Fixed to the left end of a turret's hollow tilt shaft, this hub clamps the bearings, carries the encoder's turning ring and works the end stops. Distances run outward from the shaft's end face, which has six M4 threads at radius 20 from 0°, a 4 mm dowel at 30°, 5 mm proud, and a 30 mm cable bore. The bearings' inner rings, 50 mm in bore, end at −10. The encoder ring, 70 mm in bore and 98 mm across, has its back at +12 and three M3 screws at radius 44. The shaft swings 52.5° either way from mid-range, where its own 57.5° points straight up; its angles run anticlockwise, seen from outside. Reflective switches face outward at +9, radius 60, 18° either side of the top; each must lose its target 1.5° past an end. Buffers of 14 mm, from +10 to +18 at radius 61, stand 134.1° either side of the top and must be met 3° past. The motor can push with 12 N m. Cables cross beyond +20. The room is dry; 40 a year.

One vane can serve switches and buffers. To cover a switch 18° off the top until 1.5° past the swing, it must reach 52.5 + 1.5 + 18 = 72° to each side of its middle. The buffer's near edge lies 6.6° before its centre, at 127.5°, so the vane meets it after 55.5°, which is the 3° wanted. The vane is therefore 144° wide, out to radius 73, and 5 mm thick from +12 to +17. That passes 3 mm over the switches and strikes within the buffers' height. At 12 N m the push is about 200 N, little for so wide a root.

A collar reaches back to the inner rings. The web stays 1.5 mm off the shaft's end, so the six screws load the bearings and not the shaft. A 69.96 mm step centres the encoder ring, and the screw heads lie in a recess, clear of the cables.

I turn it in 303 stainless, which cuts easily, then mill the flange away to radius 49 outside the vane. The milled edges I break by hand, since fingers and buffers meet them.

The model, in build123d:

```python
"""Stop hub. Z runs outward along the tilt axis, with the shaft's end face at Z = 182; the shaft's 0° lies along X."""

import functools
import math
from dataclasses import dataclass, replace
from build123d import *

EL_MIN, EL_MAX, OVERRUN = -20, 85, 3
FIT = 0.02
BREAK = 0.5  # chamfer of turned edges; the milled ones are drawn sharp, and broken by hand
PITCH = {2.5: 0.45, 3: 0.5, 4: 0.7, 5: 0.8, 6: 1, 8: 1.25, 20: 1.5}
CLEARANCE = {2.5: 2.9, 3: 3.4, 4: 4.5, 5: 5.5, 6: 6.6, 8: 9}
COUNTERBORE = {2.5: 5.5, 3: 6.2, 4: 8, 5: 9.5, 6: 11, 8: 15}
HEAD = {2.5: 4.5, 3: 5.5, 4: 7, 5: 8.5, 6: 10, 8: 13}  # ISO 4762
KEY = {2.5: 2, 3: 2.5, 4: 3, 5: 4, 6: 5, 8: 6}
SUNK_HEAD = 2.24  # ISO 10642, times the thread
ENCODER_BORE_R = 35
ENCODER_SCREW_R = 44
ENCODER_STATOR_H, ENCODER_ROTOR_H, ENCODER_GAP = 8, 6, 1
ENCODER_FLANGE_R = 49
CAP_FLOOR = 215
EL_BEARING = (50, 72, 12)  # 71910
EL_JOURNAL_R = EL_BEARING[0] / 2
EL_INNER_R = 28.5
TRUNNION_BORE_R = 15
TRUNNION_END = 182
EL_PAIR_Z = 148
EL_PAIR_END = EL_PAIR_Z + 2 * EL_BEARING[2]
CLAMP_FACE = 179
HUB_FLANGE_T, HUB_WEB, HUB_GAP = 5, 190, 1.5
STOP_FLANGE = CLAMP_FACE + ENCODER_STATOR_H + ENCODER_GAP + ENCODER_ROTOR_H
STOP_R, VANE_R, VANE_ROOT = 61, 73, 6
SWITCH_OFF = 18
EL_SWING = (EL_MAX - EL_MIN) / 2
VANE_AT = 90 - (EL_MIN + EL_MAX) / 2  # upright in the middle of the range
VANE_HALF = EL_SWING + OVERRUN / 2 + SWITCH_OFF
FLIP = Rot(180, 0, 0)


def polar(radius, degrees):
    return radius * math.cos(math.radians(degrees)), radius * math.sin(math.radians(degrees))


def circle_of(radius, count, start=0, centre=(0, 0)):
    return [(centre[0] + x, centre[1] + y) for x, y in (polar(radius, start + 360 * k / count) for k in range(count))]


def above(z, points):
    """Places on a face at z that looks up."""
    return [Pos(x, y, z) for x, y in points]


@dataclass(frozen=True)
class Holes:
    """Like holes. Each place lies on the face, with Z out of the metal."""

    places: list
    d: float
    depth: float
    kind: str = "drill"  # drill, tap, ream or flat
    through: bool = True
    counterbore: tuple = None  # diameter, depth
    countersink: float = 0
    rise: float = 0  # how far the metal may stand above the place

    @property
    def drill_d(self):
        return round({"tap": self.d - PITCH.get(self.d, 0), "ream": self.d - 0.2}.get(self.kind, self.d), 1 if self.d > 3 else 2)

    @property
    def drill_depth(self):
        return self.depth + (0 if self.through else {"tap": 1.6 * PITCH.get(self.d, 0), "ream": 1}.get(self.kind, 0))

    def seen_from(self, *frames):
        return replace(self, places=[frame * place for frame in frames for place in self.places])

    @property
    def to_shoulder(self):
        """The same blind holes, reamed as deep as they are drilled."""
        return replace(self, kind="drill", depth=self.drill_depth)

    @property
    def from_behind(self):
        """The same plain through holes, made from their other end."""
        return replace(self, places=[place * Pos(0, 0, -self.depth) * FLIP for place in self.places])


@dataclass(frozen=True)
class Screws:
    """A set of screws. Each place lies on the joint face, with Z toward the head."""

    name: str
    size: float
    length: float
    places: list
    grip: float  # from the joint face to the underside of the head; to the top of a countersunk one
    sunk: float = 0
    wall: float = 0  # thickness of the tapped piece, where it is tapped through
    standard: str = "ISO4762"
    rise: float = 0
    gap: float = 0

    @property
    def clear(self):
        top = self.grip + self.sunk
        return Holes([place * Pos(0, 0, top) for place in self.places], CLEARANCE[self.size], top, rise=self.rise,
                     counterbore=(COUNTERBORE[self.size], self.sunk) if self.sunk and self.standard == "ISO4762" else None,
                     countersink=round(SUNK_HEAD * self.size + 2 * self.sunk, 1) if self.standard == "ISO10642" else 0)

    @property
    def tapped(self):
        depth = math.ceil(2 * (self.length - self.grip - self.gap + 1.6 * PITCH[self.size])) / 2
        return Holes([place * Pos(0, 0, -self.gap) for place in self.places], self.size, self.wall or depth, "tap", bool(self.wall))

    def fitted(self, *frames):
        screw = (make_countersunk_screw if self.standard == "ISO10642" else make_cap_screw)(self.size, self.length)
        return [frame * place * Pos(0, 0, self.grip) * screw for frame in frames for place in self.places]


@dataclass(frozen=True)
class Dowels:
    """ISO 2338 pins, set with retaining compound in a blind hole under each place, and sliding in the piece above it."""

    name: str
    d: float
    length: float
    places: list
    proud: float

    @property
    def tight(self):
        return Holes(self.places, self.d, self.length - self.proud, "ream", False)

    @property
    def loose(self):
        return Holes([place * FLIP for place in self.places], self.d + 0.1, self.proud + 1, "ream", False)

    def through(self, thickness, play=0.1):
        """The sliding holes, made right through the piece from its far face."""
        return Holes([place * Pos(0, 0, thickness) for place in self.places], self.d + play, thickness, "ream")

    def fitted(self, *frames):
        return [frame * place * Pos(0, 0, self.proud - self.length) * make_dowel(self.d, self.length) for frame in frames for place in self.places]


HUB_SCREWS = Screws("Hub screw", 4, 16, above(TRUNNION_END, circle_of(20, 6)), HUB_WEB - TRUNNION_END)
HUB_DOWEL = Dowels("Hub dowel", 4, 12, above(TRUNNION_END, [polar(20, 30)]), 5)
STOP_HUB = [
    (TRUNNION_BORE_R, TRUNNION_END + HUB_GAP), (EL_JOURNAL_R + FIT, TRUNNION_END + HUB_GAP), (EL_JOURNAL_R + FIT, EL_PAIR_END), (EL_INNER_R, EL_PAIR_END), (EL_INNER_R, HUB_WEB - 2),
    (ENCODER_BORE_R - FIT, HUB_WEB - 2), (ENCODER_BORE_R - FIT, STOP_FLANGE), (VANE_R, STOP_FLANGE), (VANE_R, STOP_FLANGE + HUB_FLANGE_T),
    (EL_JOURNAL_R + 2, STOP_FLANGE + HUB_FLANGE_T), (EL_JOURNAL_R + 2, HUB_WEB), (TRUNNION_BORE_R, HUB_WEB)]
STOP_HUB_HOLES = [HUB_SCREWS.clear, HUB_DOWEL.through(HUB_SCREWS.grip), Holes(above(STOP_FLANGE + HUB_FLANGE_T, circle_of(ENCODER_SCREW_R, 3, 90)), 3, HUB_FLANGE_T, "tap")]


def half_section(points, edge=BREAK, root=0):
    """The half section of a round piece on the XZ plane, with its square outer corners chamfered and its inner ones rounded."""
    with BuildSketch() as sketch:
        with BuildLine():
            for start, end in zip(points[-1:] + points, points):
                if len(end) == 3:
                    RadiusArc(start[:2], end[:2], end[2])
                else:
                    Line(start[:2], end)
        make_face()
        sense = sum(a[0] * b[1] - b[0] * a[1] for a, b in zip(points[-1:] + points, points))
        corners = {True: [], False: []}
        for a, b, c in zip(points[-1:] + points, points, points[1:] + points[:1]):
            u, v = Vector(b[0] - a[0], b[1] - a[1]), Vector(c[0] - b[0], c[1] - b[1])
            if b[0] > 0 and abs(u.dot(v)) < 1e-6:
                corners[u.cross(v).Z * sense > 0].append(Vector(b[:2]))
        for outer, feature, size in ((True, chamfer, edge), (False, fillet, root)):
            if size:
                feature([v for v in sketch.vertices() if any((Vector(v) - corner).length < 1e-6 for corner in corners[outer])], size)
    return Plane.XZ * sketch.sketch


def band(inner, outer, low, high):
    return [(inner, low), (outer, low), (outer, high), (inner, high)]


def drill(*sets):
    """Cuts sets of holes into the piece that is being built."""
    for holes in sets:
        r, top, core = holes.d / 2, holes.rise + 0.01, holes.drill_d / 2
        if holes.counterbore:
            mouth = [(holes.counterbore[0] / 2, top), (holes.counterbore[0] / 2, -holes.counterbore[1]), (r, -holes.counterbore[1])]
        elif holes.countersink:
            mouth = [(holes.countersink / 2 + top, top), (r, r - holes.countersink / 2)]
        else:
            mouth = [(r, top)]
        if holes.through or holes.kind == "flat":
            depth = holes.depth + 0.01 * holes.through
            floor = [(r, -depth), (0, -depth)]
        else:
            step = [(r, -holes.depth)] + [(core, -holes.depth)] if core < r else []
            floor = [*step, (core, -holes.drill_depth), (0, -holes.drill_depth - 0.6 * core)]
        tool = Solid.revolve(half_section([(0, top), *mouth, *floor], 0).face(), 360, Axis.Z)
        with Locations(*holes.places):
            add(tool, mode=Mode.SUBTRACT)


def stop_outline():
    """The stop hub's flange with its vane, which stands out past the turned rim."""
    with BuildSketch() as sketch:
        Circle(VANE_R + 1)
        Polygon((0, 0), *(polar(2 * VANE_R, VANE_AT + way * VANE_HALF) for way in (-1, 0, 1)), align=None, mode=Mode.INTERSECT)
        Circle(ENCODER_FLANGE_R)
        fillet([v for v in sketch.vertices() if Vector(v).length < STOP_R], VANE_ROOT)
    return sketch.sketch


def hexagon(across_flats):
    with BuildSketch() as sketch:
        RegularPolygon(across_flats / 2, 6, major_radius=False)
    return sketch.sketch


@functools.cache
def make_cap_screw(d, length):
    with BuildPart() as part:
        revolve(half_section([(0, -length), (0.38 * d, -length), (d / 2, 0.12 * d - length), (d / 2, 0), (HEAD[d] / 2, 0), (HEAD[d] / 2, 0.9 * d), (HEAD[d] / 2 - 0.1 * d, d), (0, d)], 0), Axis.Z)
        extrude(Pos(0, 0, 0.45 * d) * hexagon(KEY[d]), d, mode=Mode.SUBTRACT)
    return part.part


@functools.cache
def make_countersunk_screw(d, length):
    head = SUNK_HEAD * d / 2
    with BuildPart() as part:
        revolve(half_section([(0, -length), (0.4 * d, -length), (d / 2, 0.1 * d - length), (d / 2, d / 2 - head), (head, 0), (0, 0)], 0), Axis.Z)
        extrude(hexagon(0.62 * d), -0.44 * d, mode=Mode.SUBTRACT)
    return part.part


@functools.cache
def make_dowel(d, length):
    with BuildPart() as part:
        revolve(half_section(band(0, d / 2, 0, length)), Axis.Z)
    return part.part


with BuildPart() as part:
    revolve(half_section(STOP_HUB), Axis.Z)
    extrude(stop_outline(), CAP_FLOOR, mode=Mode.INTERSECT)
    drill(*STOP_HUB_HOLES)

result = part.part
```
